- Carries a servo motor's two cable receptacles and leads their wires down into the motor.
- Datum: top of the motor's pad (z 0, up); y runs rearward from the plane that the receptacles seat on; x from the middle.
- Pad: M3 threads at (±30.2, 27.7) and (0, 6); wire opening 50 x 11 centred at y 16. The threads open into the motor, so the screws of pad and receptacles have a sealing ring under the head. A gasket is squeezed to 0.4 mm, with metal contact for earth at the screws.
- Receptacles: centres x ±18.2, z 18.8, facing −y; flanges 31 square, M3 holes 24.6 apart; tails 22.2 across, reaching to y 5.1.
- Four 2.2 mm leads and thirteen thin ones turn downward behind the tails and need room to y 19.
- Height at most 45 mm above the pad.
- Hot surroundings, up to 125 °C; IP51.
- Yearly need: 6,000.

The wires need a hollow hood and earth needs a conductive one, so this is an A380 die casting. Its room opens downward, and a slide forms each receptacle opening.

The front wall is 5.5 mm thick for the receptacles' M3 threads. The two lower threads nearest the middle run through into the room, where only the sealing rings under the screws' heads keep water out. Behind the wall the roof slopes down at 17° over a hump that reaches back to y 26, which gives the leads space to turn. The top ends 34.4 mm above the pad.

Two screws hold the foot at the rear. At the front the hood takes up 69 of the foot's 70.6 mm of width, so no screw head fits beside it. There a long M3 goes down from the top between the receptacles, through a boss inside the room.

Lands 5 mm across and 0.4 mm high surround the three screws. They meet the pad metal on metal, which limits the gasket's squeeze and earths the housing. The foot and the front are milled flat.

The model, in build123d:

```python
"""Connector housing.

z = 0 is the underside of the foot, 0.4 above the pad; the lands reach down to the pad.
TOP, PAD_H and SOCKET_Y are heights above the motor's axis; HOOD_AT, LONG_SCREW_AT and the second figure of FOOT_SCREW are distances behind its mounting face.
"""

import math
from functools import cache
from build123d import *

TOP = 83.9
STOCK = 0.6  # the least on the milled front, at its top; the draft makes it twice as much at the foot
DRAFT = 1
PITCH = {3: 0.5, 4: 0.7, 6: 1, 8: 1}
CLEAR = {3: 3.4, 4: 4.5}
DRILL_POINT = 140
GASKET_GAP = 0.4
LAND_D = 5
PAD_H = 49.5
HOOD_AT, HOOD_BASE = 136, PAD_H + GASKET_GAP
HOOD_W, HOOD_D, HOOD_H, HOOD_R = 69, 14, TOP - HOOD_BASE, 3.5
FOOT_W, FOOT_D, FOOT_T, FOOT_R = 70.6, 35.6, 3.3, 3.5
HUMP_W, HUMP_D, HUMP_SLOPE = 42, 26, 17  # the sloping back that gives the leads room
HOOD_FRONT_T, HOOD_WALL, HOOD_ROOM_W, HOOD_ROOM_H = 5.5, 2.6, 56.4, 28.2
FOOT_SCREW = (30.2, 163.7)
LONG_SCREW_AT = 142
LONG_SCREW_SEAT = (6.2, 4.2)
LONG_SCREW_SLOT = 5  # the counterbore is open toward the front
LONG_SCREW_BOSS = 7
FOOT_STOCK = 0.7
SOCKET_X = 18.2
SOCKET_Y = 68.3
SOCKET_HOLES = 24.6
SOCKET_SEAT, SOCKET_TAP = 23.2, 6.8
LOW = (Align.CENTER, Align.CENTER, Align.MIN)
HIGH = (Align.CENTER, Align.CENTER, Align.MAX)


def tan(degrees):
    return math.tan(math.radians(degrees))


def four(x, y):
    return [(x, y), (-x, y), (-x, -y), (x, -y)]


FOOT_SCREWS = [(side * FOOT_SCREW[0], FOOT_SCREW[1]) for side in (1, -1)]
HOOD_SCREWS = [*FOOT_SCREWS, (0, LONG_SCREW_AT)]
SOCKET_SCREWS = [(side * SOCKET_X + x, SOCKET_Y + y) for side in (1, -1) for x, y in four(SOCKET_HOLES / 2, SOCKET_HOLES / 2)]


def half_section(*corners):
    """Corners (r, z) of what is revolved about z."""
    with BuildSketch(Plane.XZ) as section:
        Polygon(*corners, align=None)
    return section.sketch


def rounded_outline(corners):
    """A polygon from corners (x, y) or (x, y, radius)."""
    with BuildSketch() as outline:
        Polygon(*[c[:2] for c in corners], align=None)
        for x, y, radius in [c for c in corners if len(c) == 3]:
            fillet(outline.vertices().sort_by_distance((x, y, 0))[0], radius)
    return outline.sketch


def symmetric(right):
    """An outline from the corners of its right half, in the order of rising y."""
    return rounded_outline(right + [(-c[0], *c[1:]) for c in right[::-1]])


def drafted(sketch, start, end, angle):
    """A sketch extruded from z = start to z = end, its walls leaning in by the angle on the way."""
    root = Plane((0, 0, start), z_dir=(0, 0, end - start))
    prisms = [Solid.extrude(face.moved(Pos(Z=start)), (0, 0, end - start)) for face in sketch.faces()]
    return Part([p.draft([f for f in p.faces() if abs(f.normal_at().Z) < 0.5], root, angle) for p in prisms])


def drill_depth(d, thread):
    """How deep the tip of the tap drill goes."""
    return thread + 3 * PITCH[d] + (d - PITCH[d]) / 2 / tan(DRILL_POINT / 2)


@cache
def tapped(d, thread):
    """A blind tapped hole, from z = 0 down."""
    core = (d - PITCH[d]) / 2
    with BuildPart() as hole:
        revolve(half_section((0, 0), (0, -drill_depth(d, thread)), (core, -thread - 3 * PITCH[d]), (core, -thread), (d / 2, -thread), (d / 2, 0)), Axis.Z)
    return hole.part


def socket_core(side, before=2.0):
    """The opening for one receptacle in the front of the connector housing."""
    length = before + HOOD_FRONT_T + 3
    with BuildPart() as core:
        with Locations(Pos(side * SOCKET_X, -before, SOCKET_Y - HOOD_BASE) * Rot(X=-90)):
            Cone(SOCKET_SEAT / 2 + before * tan(3), SOCKET_SEAT / 2 - (length - before) * tan(3), length, align=LOW)
    return core.part


HUMP_FLANK = HUMP_W / 2 + HUMP_D  # x + y along the hump's slanted sides
HUMP_ROOF = Plane((0, HOOD_D - 3, HOOD_H - 0.1), x_dir=(1, 0, 0), z_dir=(0, tan(HUMP_SLOPE), 1))


def hood_room():
    with BuildPart() as room:
        half, rear, inner = HOOD_ROOM_W / 2, HUMP_D - HOOD_WALL, HUMP_FLANK - HOOD_WALL * math.sqrt(2)
        add(drafted(symmetric([(half, HOOD_FRONT_T, 1.5), (half, inner - half, 4), (inner - rear, rear, 4)]), -FOOT_STOCK, HOOD_ROOM_H, 1.5))
        split(bisect_by=HUMP_ROOF.offset(-HOOD_WALL), keep=Keep.BOTTOM)
        with Locations((0, LONG_SCREW_AT - HOOD_AT, -FOOT_STOCK)):
            Cone(LONG_SCREW_BOSS / 2 - 0.3, LONG_SCREW_BOSS / 2 + 0.5, HOOD_H, align=LOW, mode=Mode.SUBTRACT)
    return room.part


@cache
def connector_housing_casting():
    front = -2 * STOCK
    with BuildPart() as hump:
        add(drafted(symmetric([(HOOD_W / 2 - 3, HOOD_D - 3), (HOOD_W / 2 - 3, HUMP_FLANK - HOOD_W / 2 + 3, 5), (HUMP_W / 2, HUMP_D, 6)]), -FOOT_STOCK, HOOD_H, DRAFT))
        split(bisect_by=HUMP_ROOF, keep=Keep.BOTTOM)
        fillet([e for e in hump.faces().filter_by(HUMP_ROOF).edges() if abs(e.center().X) > 1 or e.center().Y > HOOD_D], 2.5)
    with BuildPart() as foot:
        add(drafted(symmetric([(FOOT_W / 2, front, FOOT_R), (FOOT_W / 2, FOOT_D, FOOT_R)]), -FOOT_STOCK, FOOT_T, 3))
        fillet(foot.faces().sort_by(Axis.Z)[-1].edges(), 1.8)
    with BuildPart() as hood:
        add(drafted(symmetric([(HOOD_W / 2, front), (HOOD_W / 2, HOOD_D)]), -FOOT_STOCK, HOOD_H, DRAFT))
        fillet([e for e in hood.faces().sort_by(Axis.Z)[-1].edges() if abs(e.center().X) > 1], HOOD_R)
        fillet([e for e in hood.faces().sort_by(Axis.Y)[-1].edges() if e.center().Z > 0], 2)
        add([foot.part, hump.part])
        add([hood_room(), socket_core(1), socket_core(-1)], mode=Mode.SUBTRACT)
    return hood.part


with BuildPart() as hood:
    add(connector_housing_casting())
    split(bisect_by=Plane.XY, keep=Keep.TOP)
    with Locations(*[(x, z - HOOD_AT) for x, z in HOOD_SCREWS]):
        Cylinder(LAND_D / 2, GASKET_GAP, align=HIGH)
    split(bisect_by=Plane.XZ, keep=Keep.BOTTOM)
    with Locations((0, LONG_SCREW_AT - HOOD_AT, HOOD_H)):
        CounterBoreHole(CLEAR[3] / 2, LONG_SCREW_SEAT[0] / 2, LONG_SCREW_SEAT[1])
        Box(LONG_SCREW_SLOT, HOOD_D, LONG_SCREW_SEAT[1], align=(Align.CENTER, Align.MAX, Align.MAX), mode=Mode.SUBTRACT)
    with Locations(*[(x, z - HOOD_AT) for x, z in FOOT_SCREWS]):
        Hole(CLEAR[3] / 2)
    with Locations(*[Pos(x, 0, y - HOOD_BASE) * Rot(X=90) for x, y in SOCKET_SCREWS]):
        add(tapped(3, SOCKET_TAP), mode=Mode.SUBTRACT)

result = hood.part
```
